- Guides the slide that carries a track's front idler, and anchors its tensioning stud.
- Datum: the idler's axle when running, on a steel wear plate at z = 0. x runs rearward.
- Slide: foot 66 wide and 9.5 high, body 52 wide and 26.5 high, from x = -22 to 120. It moves 14 forward and 58 back.
- Stud: M12 along x, at y = 0, z = 13, fixed behind the slide.
- Wall nuts: M8 at x = 46, 106, 166 and y = ±41.5.
- Load: 5.4 kN rearward at z = 75; the stud takes the pull.
- Room: the belt wraps the front of a 64 radius round the axle, wherever that stands. Wheel at z = 31. Nothing behind x = 205. A suspension arm rises to the upper tangent of circles of radius 35 at (266, -54) and 24 at (109, -114), mirrored on the other side.
- Mud and water. 200 a year.

The slide needs a T-shaped way, open in front and closed behind by a wall for the stud. I mill it from 6061-T6 plate and anodise it; at 200 a year no tooling is called for.

The way is 0.2 mm wider than the slide. At 23 thick, the guide leaves lips of 13.3 mm over the slide's foot, which stop the high pull from tilting it out. The slide still stands 3.5 proud.

The end wall is 17 thick and tapped M12. Reckoned as a beam with free ends, it sees 5.4 kN × 66 / 4 = 89 N m on (23 - 12) × 17² / 6 = 530 mm³. That is 168 MPa, against a yield near 275.

The body is 100 wide, for six screws outside the way. Front corners of radius 12 stay 6 mm inside the belt with the slide fully back. Square rear corners would hit the rising arm; a radius of 30 clears it by about 5 mm on either side of the vehicle.

The model, in build123d:

```python
"""Slide guide."""

from build123d import *

THIN_SHEET = 1.52
PLATE_8 = 7.94
LOOSE = 0.2
CLEAR = {3: 3.4, 4: 4.5, 5: 5.5, 6: 6.6, 8: 9, 10: 11, 12: 13.5}  # ISO 273 medium
HULL_HALF = 225
FRAME_OUT = HULL_HALF + PLATE_8
AXLE_ROOT = 261
SLIDE_WIDTH = 52
SLIDE_TONGUE = (66, 9.5)
SLIDE_THICK = AXLE_ROOT - FRAME_OUT - THIN_SHEET
JACK_HEIGHT = 13
GUIDE_ENDS, GUIDE_WIDTH, GUIDE_THICK, GUIDE_WALL = (20, 202), 100, 23, 17  # its open front stays inside the idler's rim, clear of the belt
GUIDE_SCREWS = [(x, y) for x in (46, 106, 166) for y in (-41.5, 41.5)]
DOWN = (Align.CENTER, Align.CENTER, Align.MAX)


def polygon(points):
    """A face through the points, looking up whichever way they run."""
    area = sum(a[0] * b[1] - b[0] * a[1] for a, b in zip(points, [*points[1:], points[0]]))
    return Face(Wire.make_polygon(points if area > 0 else points[::-1]))


def oblong(start, end, width, radius):
    """A face along x, with round corners."""
    face = polygon([(start, -width / 2), (end, -width / 2), (end, width / 2), (start, width / 2)])
    return face.fillet_2d(radius, face.vertices())


def holes(places, diameter, depth=None):
    """Plain holes: down from each place, or right through."""
    with Locations(*places):
        Cylinder(diameter / 2, depth or 400, align=DOWN if depth else Align.CENTER, mode=Mode.SUBTRACT)


def radial(radius, z, angle=0):
    """A place on a round face, looking outward."""
    return Rot(0, 0, angle) * Location((radius, 0, z), (0, 90, 0))


SLIDE_STEPS = [(SLIDE_WIDTH, SLIDE_THICK), SLIDE_TONGUE]  # width and height


def guide_outline():
    """The front arm swings past its rear corners."""
    face = polygon([(GUIDE_ENDS[end], side * GUIDE_WIDTH / 2) for end, side in ((0, -1), (1, -1), (1, 1), (0, 1))])
    for end, radius in ((0, 12), (-1, 30)):
        face = face.fillet_2d(radius, face.vertices().group_by(Axis.X)[end])
    return face


def guide_way(width):
    return oblong(GUIDE_ENDS[0] - 10, GUIDE_ENDS[1] - GUIDE_WALL, width + LOOSE, 4.5)


with BuildPart() as guide:
    extrude(guide_outline(), GUIDE_THICK)
    for width, height in SLIDE_STEPS:
        extrude(guide_way(width), height + LOOSE, mode=Mode.SUBTRACT)
    holes(GUIDE_SCREWS, CLEAR[8])
    holes([radial(GUIDE_ENDS[1], JACK_HEIGHT)], 12, GUIDE_WALL)

result = guide.part
```
